Each wing of a survey drone needs this rib 720 mm from the centre line, to hold the skins in shape and pass their lift to the spar. The chord there is 317 mm and the section about 30 mm deep. From the leading edge, a 25 mm spar tube crosses at 111 mm, swept 18°, its axis 5 mm above the chord line. Seven stringers, 3 mm wide and 5 mm deep, run under each skin, at 12, 21, 30, 40, 47.5, 55 and 62.5% of the chord. Tape behind the leading edge needs the first 10 mm free. A 3 mm cross spar, with a slot 5.15 mm high on the chord line, closes the space 220 mm back. The rib collects about 32 N of lift in a 4 g pull-up. It must serve either wing; 200 are needed a year.

The load is light: 32 N over the glue round the spar, π x 25 x 3 = 236 mm², is 0.14 MPa. So stiffness per gram and a good bond count, and 3 mm plywood gives both. A laser cuts every notch in one pass. All cuts are square to the sheet, so one shape serves both wings.

A swept tube passes a flat rib as an oval. The hole is 27.4 mm long and 25.16 mm high, and holds a thin film of glue above and below the tube. In front and behind, the square cut leaves a wedge up to 1 mm wide, so the glue must be thickened to fill it. The hole leaves only about 1.6 mm of wood above the tube, which is enough once tube and skin are bonded to it, but the bare rib needs care.

Fourteen notches take the stringers. Ahead of the spar a slot 47 x 11 mm saves weight, and leaves a thin flange under the notches. Behind the spar the same rule leaves only 6 mm of height, so I leave that part whole. The rear ends in a 5 mm tab through the cross spar.

The model, in build123d:

```python
"""Outer rib B. x = 0 is the middle of its thickness and z = 0 the chord line. y runs aft from the leading edge at the
centre line, which lies 276 mm ahead of this rib's own leading edge."""

import math
from build123d import *

PLY = 3
GLUE = 0.08
SLOT_PLAY = 0.15
RIB_BACK = 10
SWEEP = 21
ROOT_CHORD, TIP_CHORD, TIP = 440, 200, 1401
THICKNESS, CAMBER = 0.096, 0.015  # section
JOINT = 462
SPAR_AT, SPAR_Z, REAR_SPAR_BACK, CABLE_AT = 0.35, 5, 150, 0.19  # spars
OUTER_RIBS = (535, 720, 895, 1070, 1245)
RIB_TAB = 5
RIB_FLANGE = 3.5
STRINGER, STRINGERS_AT = (3, 5), (0.12, 0.21, 0.3, 0.4, 0.475, 0.55, 0.625)
TAIL_STRINGERS_AT = {1: (0.7, 0.78, 0.855), -1: (0.7, 0.79, 0.885)}
OUTER_JOINER = (25, 21, 320, 430)
WING_PLUG_AT = 0.55
WING_PLUG = (7, 14, 11)
HINGE_AT = 0.75
REAR_SPAR_AHEAD = 14


def cos(degrees):
    return math.cos(math.radians(degrees))


def tan(degrees):
    return math.tan(math.radians(degrees))


def steps(first, last, count):
    return [first + (last - first) * k / (count - 1) for k in range(count)]


def at(place, x=0, y=0, z=0):
    return (place * Pos(x, y, z)).position


def way(place, x=0, y=0, z=1):
    return at(place, x, y, z) - place.position


def leading(x):
    return x * tan(SWEEP)


def chord(x):
    return ROOT_CHORD + (TIP_CHORD - ROOT_CHORD) * x / TIP


def along(x, share):
    return leading(x) + share * chord(x)


def sweep_at(share):
    return math.degrees(math.atan2(along(TIP, share) - along(0, share), TIP))


def aerofoil(u, side):
    """Height over chord: a four-digit thickness on a reflexed camber line, flat-sided behind the hinge."""
    if u > HINGE_AT:
        return aerofoil(HINGE_AT, side) * (1 - u) / (1 - HINGE_AT)
    half = 5 * THICKNESS * (0.2969 * math.sqrt(u) - 0.126 * u - 0.3516 * u**2 + 0.2843 * u**3 - 0.1036 * u**4)
    return CAMBER * 6.75 * u / HINGE_AT * (1 - u / HINGE_AT) ** 2 + side * half


def wing_inside(x, y, side):
    return chord(x) * aerofoil((y - leading(x)) / chord(x), side)


def on_stringer(x, share, side):
    """z runs out along a stringer's middle, and y points at its skin."""
    point = lambda x, u: Vector(x, along(x, u), chord(x) * aerofoil(u, side))
    out = (point(x + 1, share) - point(x, share)).normalized()
    normal = out.cross(point(x, share + 1e-4) - point(x, share - 1e-4)).normalized() * side
    return Plane(point(x, share) - normal * (STRINGER[1] / 2 + GLUE), x_dir=normal.cross(out), z_dir=out).location


SPAR_SWEEP, HINGE_SWEEP = sweep_at(SPAR_AT), sweep_at(HINGE_AT)


def slant_hole(d, thickness):
    """Length and height of the slot by which a swept tube passes a rib."""
    return d / cos(SPAR_SWEEP) + thickness * tan(SPAR_SWEEP) + 2 * GLUE, d + 2 * GLUE


def rib_outline(x, thickness, end):
    """The room inside the skins at x, from behind the leading edge's tape back to y = end."""
    start = leading(x + thickness / 2) + RIB_BACK
    ys = [start + (end - start) * (1 - cos(a)) for a in steps(0, 90, 19)]
    upper, lower = ([(y, side * (min(side * wing_inside(x + i * thickness / 2, y, side) for i in (1, -1)) - GLUE)) for y in ys] for side in (1, -1))
    with BuildSketch() as outline:
        with BuildLine():
            Spline(*upper)
            Line(upper[-1], lower[-1])
            Spline(*lower)
            Line(lower[0], upper[0])
        make_face()
    return outline.sketch


def mid_line(x, u):
    return along(x, u), chord(x) * (aerofoil(u, 1) + aerofoil(u, -1)) / 2


def stringer_notches(x, tail):
    """Where the stringers cross a rib at x; tail: with those under the centre wing's tail."""
    with BuildSketch() as notches:
        for side in (1, -1):
            for share in STRINGERS_AT + TAIL_STRINGERS_AT[side] * tail:
                place = on_stringer(x, share, side)
                middle, normal, slant = at(place, z=(x - place.position.X) / way(place).X), way(place, 0, 1, 0), sweep_at(share)
                with Locations(Pos(middle.Y, middle.Z) * Rot(0, 0, math.degrees(math.atan2(-normal.Y, normal.Z))) * Pos(0, 1 - SLOT_PLAY)):
                    Rectangle(STRINGER[0] / cos(slant) + PLY * tan(slant) + 2 * SLOT_PLAY, STRINGER[1] + 2)
    return notches.sketch


def between_stringers(x, share):
    """The height of a slot that leaves a rib its flanges under the notches."""
    return round(chord(x) * (aerofoil(share, 1) - aerofoil(share, -1)) - 2 * (STRINGER[1] + RIB_FLANGE))


x = OUTER_RIBS[1]
spar_d = OUTER_JOINER[0]
rear_d = 0
thickness = PLY
plug = False
notched = True

short = along(x, HINGE_AT) - (REAR_SPAR_AHEAD + PLY) / cos(HINGE_SWEEP) - thickness / 2 * tan(HINGE_SWEEP) - GLUE
depth = chord(x) * THICKNESS
front, rear = (between_stringers(x, 0.16), between_stringers(x, 0.61)) if notched else (round(0.58 * depth), round(0.42 * depth))
with BuildPart() as rib:
    with BuildSketch(Plane.YZ):
        add(rib_outline(x, thickness, along(x, 0.96) if rear_d else short))
        with Locations((along(x, SPAR_AT), SPAR_Z)):
            SlotOverall(*slant_hole(spar_d, thickness), mode=Mode.SUBTRACT)
        if rear_d:
            with Locations((along(x, SPAR_AT) + REAR_SPAR_BACK, 0)):
                SlotOverall(*slant_hole(rear_d, thickness), mode=Mode.SUBTRACT)
        else:
            with Locations((short, 0)):
                Rectangle(2 * PLY + 1, RIB_TAB)
        if notched:
            add(stringer_notches(x, x < JOINT), mode=Mode.SUBTRACT)
        with Locations(mid_line(x, CABLE_AT)):
            if front > 2 * PLY:
                SlotOverall(0.15 * chord(x), front, mode=Mode.SUBTRACT)
        with Locations(mid_line(x, WING_PLUG_AT)):
            if plug:
                Rectangle(slant_hole(WING_PLUG[1], thickness)[0], WING_PLUG[0] + 2 * GLUE, mode=Mode.SUBTRACT)
            elif rear > 2 * PLY:
                SlotOverall(0.18 * chord(x), rear, rotation=-1.5, mode=Mode.SUBTRACT)
    extrude(amount=thickness / 2, both=True)

result = rib.part
```
